Front of a mains bench heater, carrying keypad and control board. Datum in mm: x centre, y back from the seam, z from the bench.
- Steel housing behind y = 0: 203 wide, roof z = 87.5 to 89, ledge z = 37, plinth 166 wide. M4 studs hang at (±50, 11).
- Base top z = 14.5; M3 screws rise at (±45, −46).
- Keypad, 1.55 thick, flush in a face falling forward 26.5° from y = −6.5, z = 89. In that face, measured from that line: corners (±97.5, −5.5, R7), (±87, −76.5, R16), front bowed to −88.
- Displays 30 x 14 at (−56/12.5, −39.5); lamps at (−70/−57.5, −22.5/−28.5), (−23, −47), (68.5, −59.5), (−55, −13.5); 16-wide tail at (70, −20).
- Board M3 at (±44, −18/−52), seated 8.2 below the face.
- 100 N on the keypad; 60 °C inside; roof leaks kept out.
- 1,500 yearly.

A sloped recess, openings and bosses in one shell call for injection moulding. PC-ABS V0 suits a warm mains enclosure. The wall is 2.3 mm, and the face is thickened round the keypad so that 2.3 mm also remains under the 1.55 mm recess to back the keys.

A 2.1 mm lip reaches 20 mm under the housing's roof, so water at the seam must creep back along it before it can drip. Its two 6.6 mm holes leave room for metal sleeves round the studs, so the nuts need not squeeze the plastic.

The mould opens along y. The four board bosses run forward into the sloping face, so the core can draw. The recess and windows have upright walls for a slide from above, and the two lower insert holes take one from below. The four board insert holes are square to the slope, out of line with the core and both slides, so they are drilled.

The part in build123d (millimetres):

```python
"""Nose."""

from functools import cache
from math import cos, radians, sin, tan
from build123d import *

WIDTH = 203
HEIGHT = 89
SHEET = 1.52
EDGE_R = 6
LEAN = 3
FOOT_H = 13
LEDGE_Z = 37
FLOOR_Z = FOOT_H + SHEET
ROOF_Z = HEIGHT - SHEET
SLOPE, CREASE_Y, CREASE_R, WALL, DRAFT, LEDGE_RISE = 26.5, -6.5, 10, 2.3, 1, 2
NOSE_PLAN = ([(103, 20, 0), (102.3, -16, 60), (93.5, -80.5, 22)], -92)
PLINTH_PLAN = ([(84, 20, 0), (80, -48, 26)], -54)
OUTER_RADII, INNER_RADII = (5, 3.5), (1.7, 0.6)  # round the face, round the ledge
PLINTH_R = 1.5  # where the plinth meets the ledge, in line with the housing's bend; one wall more within
LIP_L, LIP_T, LIP_H, LIP_ROOT, LIP_PLAY, LIP_DRAFT = 20, 2.1, 7, 24, 0.6, 0.6  # it laps under the roof
LIP_STUDS = [(x, 11) for x in (-50, 50)]
LIP_HOLE = 6.6
NOSE_SCREWS, BOSS_W, BOSS_H, INSERT_D, INSERT_DEPTH = [(x, -46) for x in (-45, 45)], 8, 7.5, 4, 5.5  # through the base into the plinth
FACE = Plane((0, CREASE_Y, HEIGHT), (1, 0, 0), (0, -sin(radians(SLOPE)), cos(radians(SLOPE))))
KEYPAD_PLAN = ([(97.5, -5.5, 7), (87, -76.5, 16)], -88)
CIRCUIT_T = 0.8
SPACER_T = 0.5
FILM_T = 0.125
RECESS = CIRCUIT_T + SPACER_T + 2 * FILM_T
FACE_T = RECESS + WALL
CHANNELS = (-56, 12.5)
KEY_ROW = -47
WINDOWS = [(x, -39.5) for x in CHANNELS]
LAMPS, LAMP_D = [*((x, y) for y in (-22.5, -28.5) for x in (-70, -57.5)), (-23, KEY_ROW), (68.5, -59.5)], 3.2
HOT_LAMP, HOT_R = (-55, -13.5), 6
LAMP_BAY = ((-64, -27.5), 19, 15)  # the nose's opening behind the four mode lamps
DISPLAY_W, DISPLAY_H, DISPLAY_T, DISPLAY_PLAY = 30, 14, 7.2, 0.7
TAIL, TAIL_W, TAIL_H = (70, -20), 16, 9
CONTROL_DEPTH = 1 + DISPLAY_T  # the displays back the window film, and the lamps end just behind the key circuit
BOSSES = [(x, y) for x in (-44, 44) for y in (-18, -52)]
LOW = (Align.CENTER, Align.CENTER, Align.MIN)
CUT = Mode.SUBTRACT


def mirrored(half):
    return [(-x, *rest) for x, *rest in half[::-1]] + half


def outline(plan, inset=0):
    """A symmetric outline with tapering sides, a bowed front and round corners."""
    corners, front = mirrored(plan[0]), plan[1]
    with BuildSketch(mode=Mode.PRIVATE) as sketch:
        with BuildLine():
            Polyline([c[:2] for c in corners])
            ThreePointArc(corners[-1][:2], (0, front), corners[0][:2])
        make_face()
        for x, y, r in corners:
            if r:
                fillet(sketch.vertices().sort_by_distance((x, y))[0], r)
        if inset:
            offset(amount=-inset, kind=Kind.INTERSECTION, mode=Mode.REPLACE)
    face = sketch.face()
    return face if face.normal_at().Z > 0 else -face


@cache
def nose_form(inside=False):
    """The nose as a solid: the sloped body on its plinth, or the room within them."""
    wall, face, slope = WALL * inside, FACE_T * inside, tan(radians(LEDGE_RISE))
    crease = CREASE_Y + (face - wall * cos(radians(SLOPE))) / sin(radians(SLOPE))
    top, ledge, below = HEIGHT - wall, LEDGE_Z + wall, 50 * inside
    tip = (top - ledge + crease * slope) / (tan(radians(SLOPE)) + slope)  # from the crease to where face and ledge would meet
    with BuildPart(mode=Mode.PRIVATE) as part:
        with BuildSketch(Plane.XY.offset(LEDGE_Z - WALL)):
            add(outline(NOSE_PLAN, wall))
        extrude(amount=HEIGHT)
        draft(part.faces().filter_by(Plane.XY, reverse=True), Plane.XY.offset(HEIGHT), -LEAN)
        with BuildSketch(Plane.YZ) as profile:
            Polygon((LIP_L, ledge - LIP_L * slope), (LIP_L, top + (LIP_L - crease) * tan(radians(DRAFT))), (crease, top), (crease - tip, ledge + (tip - crease) * slope), align=None)
            fillet(profile.vertices().sort_by_distance((crease, top))[0], CREASE_R - wall)
        extrude(amount=WIDTH, both=True, mode=Mode.INTERSECT)
        for way, r in zip((1, -1), INNER_RADII if inside else OUTER_RADII):
            edges = [e for f in part.faces() if way * f.normal_at().Z > 0.5 for e in f.edges()]
            fillet([e for e in edges if edges.count(e) == 1 and e.center().Y < LIP_L - 1], r)
        with BuildSketch(Plane.XY.offset(FLOOR_Z - below)):
            add(outline(PLINTH_PLAN, wall))
        extrude(amount=ledge + WALL - FLOOR_Z + below)
        split(bisect_by=Plane.XZ)
        foot = part.faces().sort_by(Axis.Z)[0].edges()
        walls = [f for f in part.faces() if f.center().Y < -1 and any(e in foot for e in f.edges())]
        fillet([e for f in walls for e in f.edges() if e.center().Z > ledge], PLINTH_R + wall)
    return part.part


@cache
def nose_fixings():
    """The lip that laps under the roof, and the bosses for the base and the control board."""
    high = CONTROL_DEPTH - FACE_T + 0.5
    tail = high / tan(radians(SLOPE - 2 * DRAFT))  # a board's boss runs forward into the face, so that the core draws
    with BuildPart(mode=Mode.PRIVATE) as part:
        with BuildSketch(Plane.XZ) as lip:
            for t, mode in ((0, Mode.ADD), (LIP_T, CUT)):
                with Locations((0, ROOF_Z - LIP_H)):
                    RectangleRounded(WIDTH - 2 * (SHEET + LIP_PLAY + t), 2 * (LIP_H - t), EDGE_R - SHEET - t, mode=mode)
            with Locations((0, ROOF_Z - 2 * LIP_H)):
                Rectangle(WIDTH, 2 * LIP_H, mode=CUT)
        extrude(amount=LIP_ROOT, taper=-LIP_DRAFT)
        with BuildSketch(Plane.XZ):  # its ends join the side walls
            with Locations([(s * (WIDTH / 2 - SHEET), ROOF_Z - LIP_H) for s in (-1, 1)]):
                Rectangle(2 * LIP_T, LIP_H, align=(Align.CENTER, Align.MIN))
        extrude(amount=LIP_ROOT, taper=-LIP_DRAFT)
        with BuildSketch(Plane.XZ.offset(-NOSE_SCREWS[0][1] - BOSS_W / 2)):
            with Locations([(x, FLOOR_Z) for x, _ in NOSE_SCREWS]):
                RectangleRounded(BOSS_W, 2 * BOSS_H, 2)
        extrude(amount=BOSS_W + 1, taper=-DRAFT)
        add(nose_form(), mode=Mode.INTERSECT)
        extrude(lip.sketch, amount=-LIP_L, taper=LIP_DRAFT)
        for x, y in BOSSES:
            for depth, more, run in ((CONTROL_DEPTH, 0, 0), (CONTROL_DEPTH - high, 1, tail)):
                with BuildSketch(FACE.offset(-depth)):
                    with Locations((x, y - run / 2)):
                        RectangleRounded(BOSS_W + more, BOSS_W + run + more, 3.5)
            loft()
    return part.part


@cache
def nose_openings():
    """The keypad's recess, the windows behind it and the lip's holes; their walls are upright, for the mould's top slide."""
    shift = tan(radians(SLOPE))  # of an upright wall along the face, for each mm of depth
    windows = [*((p, DISPLAY_W + 3 * DISPLAY_PLAY, DISPLAY_H + 2 * DISPLAY_PLAY) for p in WINDOWS), LAMP_BAY, *((p, LAMP_D + 1, LAMP_D + 2) for p in LAMPS[4:]),
               ((HOT_LAMP[0], HOT_LAMP[1] + 1), 1.6 * HOT_R, 1.4 * HOT_R), (TAIL, TAIL_W, TAIL_H)]
    with BuildPart(mode=Mode.PRIVATE) as part:
        with BuildSketch(FACE.offset(-RECESS)):
            add(outline(KEYPAD_PLAN))
            with Locations((0, -RECESS * shift)):
                add(outline(KEYPAD_PLAN))
        extrude(amount=HEIGHT, dir=(0, 0, 1))
        with BuildSketch(FACE.offset(-FACE_T)):
            for (x, y), w, h in windows:
                with Locations((x, y - WALL * shift / 2)):
                    RectangleRounded(w, h + WALL * shift, 1)
        extrude(amount=FACE_T, dir=(0, 0, 1))
        with Locations([(x, y, ROOF_Z - LIP_T) for x, y in LIP_STUDS]):
            Cylinder(LIP_HOLE / 2, HEIGHT, align=LOW)
    return part.part


def insert_holes():
    """For the inserts that take the base's two screws."""
    with BuildPart(mode=Mode.PRIVATE) as part:
        with Locations([(x, y, FLOOR_Z) for x, y in NOSE_SCREWS]):
            Cylinder(INSERT_D / 2, INSERT_DEPTH, align=LOW)
    return part.part


with BuildPart() as part:
    add(nose_form())
    add(nose_form(True), mode=CUT)
    add(nose_fixings())
    add([nose_openings(), insert_holes()], mode=CUT)
    with Locations([FACE.location * Pos(x, y, -RECESS) for x, y in BOSSES]):  # drilled, since the mould has no slanted pins
        Hole(INSERT_D / 2, CONTROL_DEPTH - RECESS)

result = part.part
```
